Between the legs of a driverless stacker, the drive bay is open toward the moving mast; this cover must keep fingers out and let the motors' heat escape. It is screwed to the rear edges of two 12 mm walls, with M5 threads 192 mm either side of the centre line, 150 and 560 mm above the floor; the walls' tops are at 610. Below, it has to pass between two legs whose inner faces are 147 mm from the centre line and whose tops are at 73, reach down to the level of a cross tie's top at 50 mm, and stay above two feet on the legs, whose inner edges are 159 mm from the centre line and whose tops are at 93. A sensor cable in a 10 mm grommet comes through 55 mm left of centre at 76 mm. A mast tie moves past 10 mm behind the walls' edges. It carries no load, and 200 are needed each year.

Only 10 mm is free before the moving tie, so the cover is a flat 2 mm sheet with no flanges. With button-head screws it takes up less than 5 mm. DC01, laser-cut and powder-coated, suits a cover that carries nothing.

The outline follows the neighbours: 396 mm wide from 95 mm above the floor to the walls' tops at 610, and a tongue below that, down to 52, which is 288 mm wide between the legs. The tongue clears each leg by 3 mm and ends 2 mm above the level of the cross tie's top.

Between 76 and 95 mm above the floor, the tongue widens to 312 mm. A straight tongue would leave a hole 15 mm wide and 22 mm high above each leg, between itself and the foot, and the gear case swings past about 70 mm behind it when the drive steers. The wider part clears the legs' tops and the feet by 3 mm. Its lower corners are cut off by 8 mm to pass the feet's welds; the gap there is under 10 mm even before the weld narrows it.

Eleven upright slots, 110 × 8 mm, let the heat out. They are too narrow for a finger to reach a turning part, and together open about 95 cm². They cost only cutting time. The 6 mm screw holes allow for the welded walls being slightly out.

CAD program (CadQuery, mm):

```python
"""Drive guard. Closes the drive bay toward the mast, down to the tie between the legs."""

import cadquery as cq

SIDES = (-1, 1)
BAY_X = 186
BAY_T = 12
BAY_TOP = 610
FOOT_T = 20
LEG_X = 190
LEG_W = 86
LEG_Z = 18
LEG_H = 55
LEG_TOP = LEG_Z + LEG_H
FOOT_TOP = LEG_TOP + FOOT_T
TIE_Z = 40
REAR_SCAN_X = -55
REAR_LEAD_Z = 76


def both_sides(half):
    return half + [(-c[0], *c[1:]) for c in half[::-1]]


BAY_OUT = BAY_X + BAY_T
GUARD_T = 2
GUARD_SCREW_Z = (150, 560)

between, low = LEG_X - LEG_W / 2 - 3, TIE_Z + FOOT_T / 2 + 2
beside, over, cut = between + 12, LEG_TOP + 3, 8  # the tongue widens over the legs, up to the feet; its corners are cut off to pass the feet's welds
tongue = [(between, low, 5), (between, over, 2), (beside - cut, over), (beside, over + cut), (beside, FOOT_TOP + 2, 2)]
corners = both_sides([*tongue, (BAY_OUT, FOOT_TOP + 2, 5), (BAY_OUT, BAY_TOP, 5)])  # (x, z), or (x, z, radius) where they are rounded

guard = (
    cq.Workplane("XZ")
    .polyline([c[:2] for c in corners])
    .close()
    .pushPoints([(s * (BAY_X + BAY_T / 2), z) for s in SIDES for z in GUARD_SCREW_Z])
    .circle(3)
    .pushPoints([(REAR_SCAN_X, REAR_LEAD_Z)])
    .circle(5)
    .center(0, 490)
    .rarray(24, 1, 11, 1)
    .slot2D(110, 8, 90)
    .extrude(GUARD_T)
)
for radius in (5, 2):
    rounded = [c[:2] for c in corners if c[2:] == (radius,)]
    guard = (
        guard.edges("|Y")
        .filter(lambda e: (round(e.Center().x, 3), round(e.Center().z, 3)) in rounded)
        .fillet(radius)
    )

result = guard
```
